Your part fixes a drum beater's rod to the pedal's shaft. The shaft is a hexagon, 10 mm across flats. To the left a wheel's hub touches your part; from that hub to the bearing housing on the right there is 30.5 mm.

Players fit their own rods, 6.0 to 6.35 mm thick, and slide them up or down past the shaft to set the height. They clamp them with an M6 drum-key screw, 12 mm long under its head. The rod must lie square to the shaft, on its drum side, turned 4.5° toward the drum from the normal to a flat. An M5 set screw stops the part sliding along the shaft.

The shaft delivers up to 8.8 N m, which the beater's head takes 172 mm out, for ten million strokes. It is a visible part. Yearly need: 20,000.

Hub and rod clamp are one A380 die casting, 13 mm wide and polished. The hexagon is broached to 10.1 mm, so flats carry the torque and the M5 screw only stops sliding.

The rod's hole is 6.4 mm, which takes the thickest rod. It lies 16.5 mm from the shaft's axis, so a 6 mm rod passes 1.5 mm outside the 24 mm hub and can slide down past it. The block guides it over 31 mm. That matters, because the head's force of 8.8 / 0.172 = 51 N tries to lever the rod out of line.

The clamp screw enters from the shaft's side, 21 mm out, through about 10 mm of thread. The walls round the rod are about 3 mm, but only 2 mm opposite the clamp screw, where the tip of its tap drill dents the far wall by 1.3 mm. The rod bridges that dent. A blind core between hub and block removes a thick spot that would shrink. Edges are rounded by 1 mm.

CAD program (CadQuery, mm):

```python
"""Beater holder."""

import math

import cadquery as cq

WALL = 3.5
CORE_DRAFT = 3
COARSE = {3: 0.5, 4: 0.7, 5: 0.8, 6: 1}  # pitches of metric threads
POST_TAPER = 10
LEAN = 8
ROD_ANGLE = 42.5
HEX_BORE = 10.1
HUB_D = 24
HEX_TURN = LEAN - ROD_ANGLE
HOLDER_W = 13
HOLDER_L = 32
HOLDER_BACK = 3
HOLDER_FRONT = 23
HOLDER_POCKET = (9.5, 7.5)
HOLDER_PANEL, PANEL_SIZE, PANEL_DEPTH = (26, 12), (6.5, 11), 0.4
ROD_BORE = 6.4
ROD_OFFSET = 16.5
CLAMP_AT = 21


def polar(r, angle):
    return (r * math.cos(math.radians(angle)), r * math.sin(math.radians(angle)), 0)


def pin_cone(d, depth, draft=CORE_DRAFT):
    """Radii and length of a drafted core pin or boss."""
    return d / 2, d / 2 - depth * math.sin(math.radians(draft)), depth


def tapped(at, along, d, depth):
    pitch = COARSE[d]
    return {"at": at, "along": along, "d": round(d - pitch, 1), "depth": depth + 2 * pitch, "tap": d, "tap_depth": depth}


def drilled(at, along, d, depth):
    return {"at": at, "along": along, "d": d, "depth": depth}


def cutters(holes):
    """What the drill and tap take away."""
    solids = []
    for hole in holes:
        r, depth = hole["d"] / 2, hole["depth"]
        wide, reach = hole.get("tap", hole["d"]) / 2, hole.get("tap_depth", depth - 0.5)
        cutter = (
            cq.Workplane("XZ")
            .polyline([(0, 0), (wide, 0), (wide, reach), (r, reach + 0.01), (r, depth), (0, depth + 0.6 * r)])
            .close()
            .revolve(360, (0, 0, 0), (0, 1, 0))
        )
        solids.append(cutter.val().moved(cq.Plane(origin=hole["at"], normal=hole["along"]).location))
    return solids


HOLDER_HOLES = [
    tapped(polar(-HUB_D / 2, HEX_TURN + 90), polar(1, HEX_TURN + 90), 5, 9),
    drilled((HOLDER_L, ROD_OFFSET, 0), (-1, 0, 0), ROD_BORE, HOLDER_L + 1),
    tapped((CLAMP_AT, HOLDER_BACK, 0), (0, 1, 0), 6, ROD_OFFSET - HOLDER_BACK + 1),
]


def hexagon_bore():
    corner_r = HEX_BORE / 2 / math.cos(math.radians(30))
    return (
        cq.Workplane("XY")
        .polyline([polar(corner_r, 60 * i) for i in range(6)])
        .close()
        .extrude(HUB_D, both=True)
    )


cast = False

# the arm's outline runs into the round hub at these two points
hub_r = HUB_D / 2
hub_right = (math.sqrt(hub_r**2 - HOLDER_BACK**2), HOLDER_BACK)
hub_top = (1, math.sqrt(hub_r**2 - 1))
plan = (
    cq.Sketch()
    .segment(hub_right, (HOLDER_L, HOLDER_BACK))
    .segment((HOLDER_L, HOLDER_FRONT))
    .segment((1, HOLDER_FRONT))
    .segment(hub_top)
    .arc(polar(hub_r, 225)[:2], hub_right)
    .assemble()
    .vertices()
    .fillet(1.5)
    .reset()
)
holder = (
    cq.Workplane("XY")
    .placeSketch(plan)
    .extrude(HOLDER_W / 2, both=True, taper=1.5)
    .faces("<Z or >Z")
    .edges()
    .fillet(1)
)

panel = (  # sunken panel
    cq.Workplane("XY", origin=(*HOLDER_PANEL, -HOLDER_W / 2))
    .placeSketch(cq.Sketch().rect(*PANEL_SIZE).vertices().fillet(0.8).reset())
    .extrude(PANEL_DEPTH, taper=POST_TAPER)
)
holder = holder.cut(panel)

pocket = cq.Solid.makeCone(  # cored from the far side
    *pin_cone(5.5, HOLDER_W - WALL),
    pnt=cq.Vector(*HOLDER_POCKET, HOLDER_W / 2),
    dir=cq.Vector(0, 0, -1),
)
holder = holder.cut(cq.Workplane(obj=pocket))

if not cast:
    holder = holder.cut(hexagon_bore().rotate((0, 0, 0), (0, 0, 1), HEX_TURN))
    for cutter in cutters(HOLDER_HOLES):
        holder = holder.cut(cq.Workplane(obj=cutter))

result = holder
```
